Three times a year we need the tip of an air-driven pusher that sweeps round parts off a moving belt. The parts are 50 mm across, 20 mm high and up to 0.3 kg, in metal or plastic whose surface should not be marked; the belt runs at 0.19 m/s. Measured from the belt's centreline and surface, the cylinder's rod lies 15 mm up and square to the belt. It can't turn, ends in 20 mm of M8 thread with a 4 mm lock nut, and when drawn in the nut's face is 70 mm before the centreline. It then moves 100 mm with 188 N. Parts on the centreline must pass the drawn-in tip freely. At the end of the stroke the part's centre must be well past the conveyor's far edge, 50 mm beyond the centreline, where a guide 88 mm wide begins to narrow, to 40 mm at 115 mm.

Because the belt keeps pulling the part sideways during the push, a flat face would lose it. I use a crescent of 26 mm inside radius, 1 mm more than the part's, which reaches 16 mm round it. Drawn in, its tips stay 11 mm from a centred part.

Acetal is milled: light on the rod, slippery, and soft enough to spare the parts. The crescent's wall is 4 mm, with 6 mm fillets where it joins the boss.

The boss is 18 mm long, which puts the crescent's hollow 48 mm past the centreline at full stroke and the part's centre at 73 mm. It takes 16 mm of M8 thread, so the rod ends 2 mm short of the part. An M4 set screw from above holds the jaw level on the rod.

At 24 mm high and centred on the rod, the jaw clears the belt by 3 mm and covers most of the part's side.

The part in OpenSCAD (millimetres):

```openscad
// Jaw. A crescent round the part, on a boss for the piston rod; the rod's axis is y, and the origin lies on it at the lock nut's face.

$fn = 96;
eps = 0.01;

PART_D = 50;
JAW_H = 24;
JAW_R = PART_D / 2 + 1;
JAW_WALL = 4;
JAW_REACH = 16;
JAW_BOSS = 18;
JAW_BOSS_W = 22;
JAW_FILLET = 6;
CORNER_R = 1.2;

module round_outer(r) {
    offset(r = r) offset(delta = -r) children();
}

module round_inner(r) {
    offset(r = -r) offset(delta = r) children();
}

module plan() {
    round_outer(CORNER_R)
        intersection() {
            difference() {
                round_inner(JAW_FILLET) {
                    translate([0, JAW_BOSS + JAW_R])
                        circle(JAW_R + JAW_WALL);
                    translate([-JAW_BOSS_W / 2, 0])
                        square([JAW_BOSS_W, JAW_BOSS + JAW_R]);
                }
                translate([0, JAW_BOSS + JAW_R])
                    circle(JAW_R);
            }
            translate([-2 * JAW_R, 0])
                square([4 * JAW_R, JAW_BOSS + JAW_REACH]);
        }
}

module jaw() {
    difference() {
        linear_extrude(JAW_H, center = true)
            plan();
        translate([0, -eps, 0])
            rotate([-90, 0, 0])
                cylinder(d = 8, h = JAW_BOSS + 1 + eps);
        // a set screw keeps it level
        translate([0, JAW_BOSS / 2, 0])
            cylinder(d = 4, h = JAW_H / 2 + eps);
    }
}

jaw();
```
